In a pool robot's floor, a soft silicone flap lies over each suction slot and lifts with the flow. This part clamps the flap's fixed edge. Datum: the middle of three screw bosses in a row.
- Bosses: 38 mm apart, 6.5 mm in diameter, flush with the flap's seat, cored for 2.9 mm thread-forming screws.
- Flap: 97 mm long and 1 mm thick, with a 6 mm hole over each boss. Squeeze it to 0.8 mm, however hard the screws are driven.
- Slot: 90 mm long, centred on the middle boss; its near edge lies 6.5 mm from the screw line. The flap must be free to bend up 45° from there.
- Chlorinated water and sand pass over it.
- 100,000 a year.

Silicone creeps out from under a screw that is driven too far. So the strip has three collars, 5.8 mm across and 0.8 mm long, that pass through the flap's holes and land on the bosses. The screws then tighten plastic on plastic, and the flap keeps its 0.8 mm.

The strip is 94 mm long, past both ends of the slot, and 2.5 mm thick to spread the clamp between screws 38 mm apart. At 9 mm wide its edge stays 2 mm short of the slot, which leaves the flap free to bend. The screw holes are 3.4 mm. ASA stands the chlorine, and injection moulding forms the collars with the strip in a flat cavity under a plain core.

The model, in CadQuery:

```python
"""Inlet strip. Its collars pass through the flap and seat on the bosses.

The origin is over the middle boss, on the strip's underside: the bosses' tops lie at z = -0.8.
"""

import cadquery as cq

PASS = {2.9: 3.4, 3.5: 4}  # clearance holes for 2.9 and 3.5 mm screws
INLET_L = 90
STRIP_PITCH = 38
STRIP_T = 2.5
VALVE_T = 1
STRIP_COLLAR = 5.8
VALVE_SQUEEZED = 0.8 * VALVE_T

screws = [(k * STRIP_PITCH, 0) for k in (-1, 0, 1)]
strip = (
    cq.Workplane("XY")
    .rect(INLET_L + 4, 9)
    .extrude(STRIP_T)
    .edges("|Z")
    .fillet(3)
)
collars = cq.Workplane("XY").pushPoints(screws).circle(STRIP_COLLAR / 2).extrude(-VALVE_SQUEEZED)
holes = (
    cq.Workplane("XY", origin=(0, 0, -VALVE_SQUEEZED))
    .pushPoints(screws)
    .circle(PASS[2.9] / 2)
    .extrude(VALVE_SQUEEZED + STRIP_T)
)

result = strip.union(collars).cut(holes)
```
